Each arm of a lobby robot turns on a 12 mm shaft, and this part carries its bearings. Sizes are in mm from the part's inner face, along the shaft. Two flanged 6001 bearings (28 outside, flange 30.5 x 1.5) hold the shaft. A 26 mm collar turns between 8.4 and 19.4, with a set screw at 12.5 that needs a key from the back; an M8 x 1 sensor watches the collar from the front at the same place. A motor plate fits the inner face with M4 screws on 50 (upright) x 44. Frame plates lie 30 above and 30 below the axis, with M5 holes at 22, 21 to each side, and 4 mm dowel holes on the centre line: at 8 and 36 below, at 8 above. A visitor puts 20.7 N m across the shaft, 100 N along it. 600 a year, for left and right.

The shaft must stay square under 20.7 N m, so both bearings sit in one 28 mm bore, cut right through in one set-up. Their flanges rest on the outer face and on the floor of a 34 mm chamber, 22 deep, which gives the collar 4 mm all round. The bearings' middles are then 17 mm apart and take 1.2 kN each, within what a 6001 holds at rest. The flanges take the 100 N.

The block is 6061 aluminium, 60 high, 56 wide and 44 long, milled from the chamber's side. Its 60 mm height also sets the distance between the frame plates. Top and foot have the same M5 threads and dowel holes, so one part serves either shoulder when turned over; one dowel hole in the top stays empty. A 6 mm hole at the back lets the key in, and the front is tapped for the sensor. These side holes are made in a jig.

The model, in FreeCAD:

```python
"""Shoulder block. Top and foot are alike, so that it serves on either side. It takes two dowels in its foot and one in its top.

z runs outward along the shaft from the inner face, x along the block's height, and y to the back.
"""

import math
import FreeCAD as App
import Part
from FreeCAD import Vector

SIDES = (1, -1)  # both ways from the middle
LEAD_IN = 0.3
DOWEL, DOWEL_IN = (4, 10), 6  # ISO 2338, and how deep it is pressed in
PITCH = {3: 0.5, 4: 0.7, 5: 0.8, 6: 1, 8: 1.25}
BLOCK = (60, 56, 44)
BLOCK_SCREWS = 42
CHAMBER = (34, 22)
MOTOR_PLATE_GRID = (50, 44)
F6001 = (12, 28, 8, 30.5, 1.5)
FLAG_SCREW = 12.5
BLOCK_DOWELS = (8, 36)


def tan(a):
    return math.tan(math.radians(a))


def grid(dx, dy):
    """The four corners of a rectangle of holes."""
    return [Vector(i * dx / 2, j * dy / 2, 0) for j in (-1, 1) for i in (-1, 1)]


UP = Vector(0, 0, 1)
FRONT = Vector(0, -1, 0)
BACK = Vector(0, 1, 0)


def drilled(points, along, d, depth):
    tools = []
    for p in points:
        tools.append(Part.makeCylinder(d / 2, depth, p, along))
        tools.append(Part.makeCone(d / 2, 0, d / 2 / tan(59), p + along * depth, along))
    return tools


def tapped(points, along, m, depth):
    """A blind hole is drilled three pitches deeper than its thread."""
    threads = [Part.makeCylinder(m / 2, depth, p, along) for p in points]
    return drilled(points, along, m - PITCH[m], depth + 3 * PITCH[m]) + threads


def reamed(points, along, d, depth):
    tools = drilled(points, along, d - 0.1, depth)
    for p in points:
        tools.append(Part.makeCylinder(d / 2, depth - 1, p, along))
        tools.append(Part.makeCone(d / 2 + LEAD_IN, d / 2, LEAD_IN, p, along))
    return tools


def mouths(shape, d):
    """The edges of a bore."""
    return [e for e in shape.Edges if isinstance(e.Curve, Part.Circle) and abs(e.Curve.Radius - d / 2) < 1e-6]


holes = []
for s in SIDES:
    inward = Vector(-s, 0, 0)
    holes += tapped([Vector(s * BLOCK[0] / 2, k * BLOCK_SCREWS / 2, BLOCK[2] / 2) for k in SIDES], inward, 5, 11)
    holes += reamed([Vector(s * BLOCK[0] / 2, 0, z) for z in BLOCK_DOWELS], inward, DOWEL[0], DOWEL_IN + 2)
holes += tapped(grid(*MOTOR_PLATE_GRID), UP, 4, 10)
holes += drilled([Vector(0, BLOCK[1] / 2, FLAG_SCREW)], FRONT, 6, 12)
holes += drilled([Vector(0, -BLOCK[1] / 2, FLAG_SCREW)], BACK, 8, 14)  # M8 x 1 for the home sensor

block = Part.makeBox(*BLOCK, Vector(-BLOCK[0] / 2, -BLOCK[1] / 2, 0))
block = block.cut(Part.makeCylinder(F6001[1] / 2, BLOCK[2]))  # H7 for both bearings
block = block.cut(Part.makeCylinder(CHAMBER[0] / 2, CHAMBER[1]))
block = block.makeChamfer(LEAD_IN, mouths(block, F6001[1]))
block = block.cut(holes)

result = block.removeSplitter()
Part.show(result)
```
